A robot's formed plastic body is clamped to a frame shelf by four M4 screws from inside. Something on the outside has to take those screws, cover the spot and accept scrapes from gateposts. This is the one for the right side; 150 a year.

Datum: the lower front screw, on the body's flat outer face.
- The other screws: 213 mm behind it, and 104 mm above each of the lower two.
- Each screw reaches 3.9 mm past the body's face.
- The flat area's corners: 102 mm ahead and 162 up; 48 ahead and 48 down; 251 behind and 48 down; 354 behind and 154 up. Its edges are rounded off over up to 5 mm.
- The body narrows toward the tail. The wheels stand 12 mm further out than the flat area's upper front corner and 22 mm further out than the datum, and the part should stay inside them.
- Sun, rain, -25 to +55 °C, same white as the body. No screw may show.

The seat is flat, so the part can be a flat plate. I rout it from 6 mm ASA sheet, coloured right through, so a scrape shows less than on paint and no mould is needed.

Six millimetres comes from the screws. Each needs a threaded insert 4 mm long, in a hole 4.5 mm deep. That leaves 1.5 mm of whole face outside, so nothing shows. The holes are flat-bottomed, since a drill's point would use up that skin. At its front, where it comes closest, the panel stays 8.7 mm inside the wheels.

Its outline follows the flat area about 10 mm or more inside its edges, clear of the rounded creases. Corners have an 18 mm radius, and a 2 mm chamfer on the outer edge lets a post slide off. A shallow groove, 2.5 mm deep, crosses the face.

CAD program (CadQuery, mm):

```python
"""Right side panel. z = 0 lies on the body's face and z points outward, x ahead and y up; the lower front screw is at (-92.4, 316)."""

from math import cos, radians
import cadquery as cq

SIDE_SCREWS = [(y, z) for y in (354, 566) for z in (316, 420)]
FLANK_Y = 262
FLANK_TAPER = 5.5
PANEL_T, PANEL_R, PANEL_EDGE, GROOVE_D, GROOVE_DEEP, INSERT_HOLE = 6, 18, 2, 7.938, 2.5, (5, 4.5)
PANEL = [(272, 456), (320, 280), (598, 280), (690, 460)]
GROOVE, GROOVE_R = [(270, 464), (376, 356), (660, 338)], 110


def on_panel(y, z):
    return (FLANK_Y - y) / cos(radians(FLANK_TAPER)), z


def groove_path():
    height = PANEL_T - GROOVE_DEEP + GROOVE_D / 2
    points = [cq.Vector(*on_panel(*p), height) for p in GROOVE]
    return cq.Wire.makePolygon(points).fillet(GROOVE_R)


PANEL_HOLES = [on_panel(*p) for p in SIDE_SCREWS]

panel = (
    cq.Workplane("XY")
    .polyline([on_panel(*p) for p in PANEL])
    .close()
    .extrude(PANEL_T)
    .edges("|Z")
    .fillet(PANEL_R)
    .faces(">Z")
    .edges()
    .chamfer(PANEL_EDGE)
)

path = groove_path()
groove = (
    cq.Workplane(cq.Plane(origin=path.startPoint(), normal=path.tangentAt(0)))
    .circle(GROOVE_D / 2)
    .sweep(path)
)

# flat-bottomed, so that the outer face stays whole
insert_d, insert_depth = INSERT_HOLE
inserts = cq.Workplane("XY").pushPoints(PANEL_HOLES).circle(insert_d / 2).extrude(insert_depth)

result = panel.cut(groove).cut(inserts)
```
